- Closes a spare connector window in the rear panel of a mains-powered control box (IP20, indoors). Some customers will later want connectors there, in the same case.
- Datum: centre of four M3 threads in the panel, 135 mm apart across and 12 mm apart in height. Each thread is 2.8 mm deep.
- Window: 120 × 18 mm, its centre 2 mm below the datum.
- Two brackets of bare zinc-plated steel, 1.5 mm thick, lie on this part, one over each end pair of threads, and share its screws. The left bracket's countersunk screws are 6 mm long. Cable loads go through the screws into the panel, which is earthed.
- Free panel face around the datum: 72.6 mm to the left, 75 mm to the right, 14.7 mm up, 16 mm down. Over most of the window's length the top 3 mm of the panel are the round of a bend.
- 1,000 a year; there is no budget for press dies.

This is a flat plate, laser cut from 1 mm galvanised steel DX51D, with no powder coat. Laser cutting needs no tool, so a later version with connector cut-outs only needs a new cutting file.

At 145 × 28.4 mm it overlaps the window by 12.5 mm at each end, 7.2 mm above and 3.2 mm below. The uneven overlap comes from the window sitting 2 mm below the screw pattern. The top edge stays 0.5 mm inside the panel's edge. It stands over the round of the bend there, so 4.7 mm of the 7.2 mm lie on flat panel.

The thickness suits the shared screws. A 6 mm countersunk screw passes 1.5 mm of bracket and 1 mm of plate, which leaves 3.5 mm for a thread 2.8 mm deep. A 2 mm plate would leave 2.5 mm and waste part of the thread.

Four 3.4 mm holes give the M3 screws 0.2 mm of play all round. The plate stays flat because the brackets have to seat on it.

The plate is left uncoated so that it is earthed. A mains wire that came loose behind the window could make it live, and nothing would surely earth a plate coated all over, as the screws pass through clearance holes. Here the bare brackets press on bare zinc and join the plate, through the screws, to the earthed panel. The panel's threads must be free of coat for this, which is asked of the panel's designer. Small bare spots around the holes of a coated plate would not do, as the brackets would rest on the coat around them. The laser leaves the cut edges without zinc, but on 1 mm sheet the zinc beside them protects them well enough indoors.

CAD program (CadQuery, mm):

```python
"""Blanking plate."""

import cadquery as cq

M3_CLEAR = 3.4
PLATE_T = 1  # galvanised sheet, left uncoated: the bare brackets earth it
PLATE_R = 0.5
BLANK_SIZE = (145, 28.4)
BLANK_PITCH = (135, 12)

result = (
    cq.Workplane("XY")
    .box(*BLANK_SIZE, PLATE_T, centered=(True, True, False))
    .edges("|Z")
    .fillet(PLATE_R)
    .faces(">Z")
    .workplane(origin=(0, 0, PLATE_T))
    .rarray(*BLANK_PITCH, 2, 2)
    .hole(M3_CLEAR)
)
```
